Job: turn air pressure into rod force in a 40 H9 hard-anodised bore, and carry a seal and a sensing magnet. Quantity: 50,000 a year. Depths are from the piston's front face.

A steel rod meets that face with a 16 mm shoulder and goes on as a 10.03 mm tenon, 8.1 mm long, soft enough to form. A 24 mm nose on the front cover stops the piston going out. Coming in, it stops on a flat rear wall that must be 18.5 mm back; the wall is 4 mm thick and flat out to 39 mm diameter. Either stop gives 8.5 kN.

With the piston in, the rear air hole begins at 14.2 mm, and the seal must stay ahead of it. The seal is 3.2 mm wide and the split magnet ring 3 mm; both sit on 32 mm. The sensors lie at 8.5 mm (rod out) and 6.7 mm (rod in). The cylinder must start at 0.05 MPa.

Aluminium keeps the magnet's field open to the sensors, and 6061-T6 bar lets one chucking cut the lands, grooves and hole true to each other.

The rod's tenon passes through a 6.5 mm web and is riveted into a 60 degree countersink, 14 mm across. At 8.5 kN the head presses on its projected ring with about 113 MPa. Behind the web, a 27 mm recess gives access for riveting and saves weight.

The magnet's groove is centred at 7.4 mm, within 1.1 mm of either sensor. The seal's groove ends at 14 mm, just ahead of the air hole. The lands are 39.8 mm across.

The tail is 37 mm across, so it strikes the thin rear wall near its rim but inside the flat. A slot 5 mm wide and 0.8 mm deep crosses it. Without the slot, starting air could act only on the narrow ring outside the tail, and 0.05 MPa would give 11 N.

The model, in build123d:

```python
"""Piston."""

from build123d import *

BORE = 40
STROKE = 30
TRAVEL = STROKE + 0.3  # between the stops, so that five turned lengths of +-0.05 leave 30 to 31
EDGE = 0.3  # broken edges
LEAD_IN = 0.5  # chamfers where pieces enter each other
TUBE_LENGTH = 69.5
REAR_WALL = 4  # in one piece with the tube
BORE_DEPTH = TUBE_LENGTH - REAR_WALL
COLLAR_DEPTH = 0.5
COLLAR_LENGTH = 16.2
PISTON_D = BORE - 0.2  # running clearance
PISTON_DEPTH = COLLAR_DEPTH + COLLAR_LENGTH
PISTON_LENGTH = BORE_DEPTH - TRAVEL - PISTON_DEPTH
PISTON_WEB = 6.5
PISTON_RECESS_D = 27
PISTON_TAIL_D = 37  # strikes the rear wall near its rim, where it hardly bends
PISTON_TAIL_LENGTH = 2
AIR_SLOT_WIDTH, AIR_SLOT_DEPTH = 5, 0.8
PISTON_HOLE_D = 10
PISTON_GROOVE_D = 32
MAGNET_GROOVE_FROM = 5.8  # at each stop the magnet is within 1.2 of a switch's sensor
MAGNET_GROOVE_WIDTH = 3.2
SEAL_GROOVE_FROM = 10.2
SEAL_GROOVE_WIDTH = 3.8
RIVET_HEAD_D = 14
RIVET_HEAD_ANGLE = 60  # a deep countersunk head, which takes the blow at the end of every outward stroke
UP = (Align.CENTER, Align.CENTER, Align.MIN)


def half_section(*points):
    """A sketch to revolve about z, from (diameter, z) corners."""
    with BuildSketch(Plane.XZ) as sketch:
        Polygon(*[(d / 2, z) for d, z in points], align=None)
    return sketch.sketch


def band(inner_d, outer_d, z0, z1):
    """The half section of a plain ring or groove."""
    return half_section((inner_d, z0), (outer_d, z0), (outer_d, z1), (inner_d, z1))


def rims(part, d, *heights):
    """The circular edges of one diameter at these heights."""
    return [e for e in part.edges().filter_by(GeomType.CIRCLE) if abs(2 * e.radius - d) < 1e-3 and any(abs(e.arc_center.Z - z) < 1e-3 for z in heights)]


tail = -PISTON_LENGTH + PISTON_TAIL_LENGTH
with BuildPart() as piston:
    revolve(half_section(
        (PISTON_HOLE_D, 0), (PISTON_D, 0), (PISTON_D, tail), (PISTON_TAIL_D, tail), (PISTON_TAIL_D, -PISTON_LENGTH),
        (PISTON_RECESS_D, -PISTON_LENGTH), (PISTON_RECESS_D, -PISTON_WEB), (PISTON_HOLE_D, -PISTON_WEB)), Axis.Z)
    for start, width in ((MAGNET_GROOVE_FROM, MAGNET_GROOVE_WIDTH), (SEAL_GROOVE_FROM, SEAL_GROOVE_WIDTH)):
        revolve(band(PISTON_GROOVE_D, BORE, -start - width, -start), Axis.Z, mode=Mode.SUBTRACT)
    with Locations(Plane((0, 0, -PISTON_WEB), z_dir=(0, 0, -1))):
        CounterSinkHole(PISTON_HOLE_D / 2, RIVET_HEAD_D / 2, PISTON_WEB, RIVET_HEAD_ANGLE)
    chamfer(rims(piston, PISTON_D, 0, tail) + rims(piston, PISTON_HOLE_D, 0), LEAD_IN)
    chamfer(rims(piston, PISTON_TAIL_D, -PISTON_LENGTH) + rims(piston, PISTON_RECESS_D, -PISTON_LENGTH), EDGE)
    # The slot lets air into the recess while the tail rests on the rear wall
    with Locations((0, 0, -PISTON_LENGTH)):
        Box(PISTON_D, AIR_SLOT_WIDTH, AIR_SLOT_DEPTH, align=UP, mode=Mode.SUBTRACT)

result = piston.part
```
